The left post of a floor easel that leans back up to 16 degrees. Heights are from its foot, depths from its front face.

- Hinges 15 mm up and 31.75 mm deep, between ears 27.2 mm apart with a 2.5 mm friction washer each side; holds a pivot sleeve 15.9 mm across
- Two closed rails join its inner face, 47.6 mm deep: one 63.5 mm tall centred 157 mm up, one 44.5 mm tall centred 1,241 mm up
- Two guide blocks, 25.4 mm front to back and centred 28 mm deep, reach 20.4 mm into the post and travel between 325 and 959 mm up, with 0.3 mm play a side
- A 48 × 12.7 mm clamp bar enters along the blocks' path, turns across it and grips from behind
- A brace joins the back 494 mm up, where bending reaches 100 Nm
- Indoors, on show; 300 a year

The post has to be a slim beam and a track at once, so I use mild steel tube, 63.5 × 22.2 × 1.5 mm, sawn to 1,421 mm. Its width fills the hinge between the friction washers.

A 26 mm slot milled in the inner face gives the blocks their 0.3 mm a side. It leaves a lip on each side for the clamp bar to grip. The slot runs from 206 to 1,212 mm, well past the blocks' travel. Blocks and bar go in through it, above or below their working place. It stops 17 mm short of the lower rail and 7 mm short of the upper one.

The slot lies near the middle of the section, where it costs little strength: 100 Nm gives about 30 MPa. A 16 mm cross hole takes the pivot sleeve, and 5 mm holes at the rails let air out during welding.

CAD program (FreeCAD, mm):

```python
"""Left upright.

z runs up from its foot. x and y start in the middle of the tube: the front face is at y = -31.75, and the inner face looks to +x.
"""

import FreeCAD as App
import Part
from FreeCAD import Vector

INCH = 25.4  # tube, bar and sheet come in inch sizes
WALL = 1.5  # tube wall
VENT_D = 5
MAIN_W, MAIN_T = 2.5 * INCH, 7 / 8 * INCH  # one tube for runners, feet, uprights and lower rail
UPRIGHT_L, PIVOT_UP = 1421, 15
TRACK_Y, TRACK_W, TRACK_FROM, TRACK_TO = 28, 26, 206, 1212
RAIL_Y, LOWER_RAIL_Z = 47.6, 157
RAIL_H = 1.75 * INCH
RAIL_Z = 1219
SLEEVE_HOLE = 16


def rounded_bar(w, h, length, radius):
    bar = Part.makeBox(w, h, length, Vector(-w / 2, -h / 2, 0))
    upright_edges = [e for e in bar.Edges if e.BoundBox.ZLength > length / 2]
    return bar.makeFillet(radius, upright_edges)


def tube(w, h, length, wall=WALL):
    outer = rounded_bar(w, h, length, 2 * wall)
    inner = rounded_bar(w - 2 * wall, h - 2 * wall, length, wall)
    return outer.cut(inner)


def slot(y, start, end, width, depth):
    r = width / 2
    bottom_left, bottom_right = Vector(0, y - r, start + r), Vector(0, y + r, start + r)
    top_left, top_right = Vector(0, y - r, end - r), Vector(0, y + r, end - r)
    outline = Part.Wire(
        [
            Part.Arc(bottom_left, Vector(0, y, start), bottom_right).toShape(),
            Part.LineSegment(bottom_right, top_right).toShape(),
            Part.Arc(top_right, Vector(0, y, end), top_left).toShape(),
            Part.LineSegment(top_left, bottom_left).toShape(),
        ]
    )
    return Part.Face(outline).extrude(Vector(depth, 0, 0))


def holes_across_x(points, diameter):
    return [
        Part.makeCylinder(diameter / 2, 2 * MAIN_T, Vector(-MAIN_T, y, z), Vector(1, 0, 0))
        for y, z in points
    ]


side = -1

# track for the slide block, in the inner face
track = slot(TRACK_Y - MAIN_W / 2, TRACK_FROM, TRACK_TO, TRACK_W, -side * MAIN_T)
pivot = holes_across_x([(0, PIVOT_UP)], SLEEVE_HOLE)
vents = holes_across_x(
    [(RAIL_Y - MAIN_W / 2, z) for z in (LOWER_RAIL_Z, RAIL_Z + RAIL_H / 2)], VENT_D
)

result = tube(MAIN_T, MAIN_W, UPRIGHT_L).cut([track] + pivot + vents)
Part.show(result)
```
